A 0.6 kg battery pack sits in a closed bay under a robotic mower, standing on its hatch. Above the pack 2 mm of air remain below the bay's flat roof, and on rough lawn it would rattle there.

Fill that gap. The pack's flat top measures 98 x 46 mm with 6 mm corners. Beside it, at one end, a lower box carries the plug, which must stay free. Assume jolts of 10 g, so 60 N upward. The bay is dry and reaches about 45 °C. The pack is changed from below, and nothing loose should fall out with it. We need 100,000 a year.

The gap is 2 mm but varies with two mouldings and a pack, so the part has to be springy. I take 3 mm foam, which is pressed by 1 mm and still touches if the gap grows a little.

It measures 90 x 40 mm. That leaves 4 mm at the ends and 3 mm at the sides of the pack's top, so it can be laid on by hand without overhanging. Over 3,600 mm², a 60 N jolt presses with only 17 kPa.

The foam is self-adhesive and sticks to the pack, so both come out together. A flat blank with 4 mm corners needs only a steel-rule die.

CAD program (CadQuery, mm):

```python
"""Battery pad."""

import cadquery as cq

PAD_T = 3

pad = (
    cq.Workplane("XY")
    .rect(90, 40)
    .extrude(PAD_T)
    .edges("|Z")
    .fillet(4)
)

result = pad
```
